Five wet carbon tows run over a grooved comb that is held at one end only. This part carries the comb from a steel post, which is 20 mm thick and will be bored to suit. From the post's near face, the comb occupies 60 to 100 mm; it is 28 mm in diameter, does not turn, and has a 6.6 mm bore along its axis. The tows can load it with 150 N at its middle. Resin gets on everything and is wiped off with solvent. The comb must come off for cleaning, and its distance from the post must allow adjustment. 120 a year are required.

The comb's bore suits an M6 screw along its axis, so the pin only has to reach the comb and offer a thread. It is 82 mm long: 60 mm free, 20 mm in the post and 2 mm behind it. A plain round pin slides in its bore for adjustment and is held there by a set screw.

At the post's face the moment is 150 N × 80 mm = 12 N m. A 12 mm pin has a modulus of 170 mm³, which gives 71 MPa.

It is cut from ground 304 bar, which resists resin and solvent and needs no turning on its diameter. Both ends are chamfered 0.6 mm, and the surface is polished so that resin wipes off. One end is tapped M6, 14 mm deep. The comb's screw clamps it against the pin's end face, and undoing that one screw frees it.

The part in build123d (millimetres):

```python
"""Guide pin, along z from its plain end, 2 mm behind the post; the post's near face lies at z = 22, and the comb's end at z = 82."""

from build123d import *

RIGHT = (1, 0, 0)
LEFT = (-1, 0, 0)
BACK = (0, 1, 0)
UP = (0, 0, 1)
PITCH = {3: 0.5, 4: 0.7, 5: 0.8, 6: 1, 8: 1.25, 10: 1.5, 12: 1.75, 16: 2}  # ISO 261 coarse
LEAD_IN = 0.6  # chamfer of turned edges and bored mouths
BAR = 40
FRAME_W = 300
ARM_OFF = (FRAME_W - 3 * BAR) / 2
FORK_GAP = 40
PIN_D = 12
PIN_BACK = 12
PIN_L = PIN_BACK + ARM_OFF - FORK_GAP / 2
FLOOR = (Align.CENTER, Align.CENTER, Align.MIN)
CUT = Mode.SUBTRACT


def at(x, y, z, up=UP, along=None):
    """A place whose z axis points up and whose x axis points along."""
    return Location(Plane((x, y, z), x_dir=along or (BACK if up in (LEFT, RIGHT) else RIGHT), z_dir=up))


def boss(d, z0, z1, points=((0, 0),), face=Location(), mode=Mode.ADD):
    with Locations(*[face * Pos(u, v, z0) for u, v in points]):
        Cylinder(d / 2, z1 - z0, align=FLOOR, mode=mode)


def holes(d, points, depth, face=None):
    """Holes from a face inward; without a face, through a plate of that depth which lies on z = 0."""
    boss(d, -depth, 0, points, Pos(0, 0, depth) if face is None else face, CUT)


def tapped(d, points, depth, face, pitch=None):
    """Blind tapped holes: the thread, three pitches of core hole, and the drill's point."""
    pitch = pitch or PITCH[d]
    core, bottom = round(d - pitch + 0.01, 1), depth + 3 * pitch
    holes(d, points, depth, face)
    holes(core, points, bottom, face)
    with Locations(*[face * Pos(u, v, -bottom) * Rot(180, 0, 0) for u, v in points]):
        Cone(core / 2, 0, 0.3 * core, align=FLOOR, mode=CUT)


with BuildPart() as pin:
    boss(PIN_D, 0, PIN_L)
    chamfer(pin.edges().filter_by(GeomType.CIRCLE), LEAD_IN)
    tapped(6, [(0, 0)], 14, at(0, 0, PIN_L))

result = pin.part
```
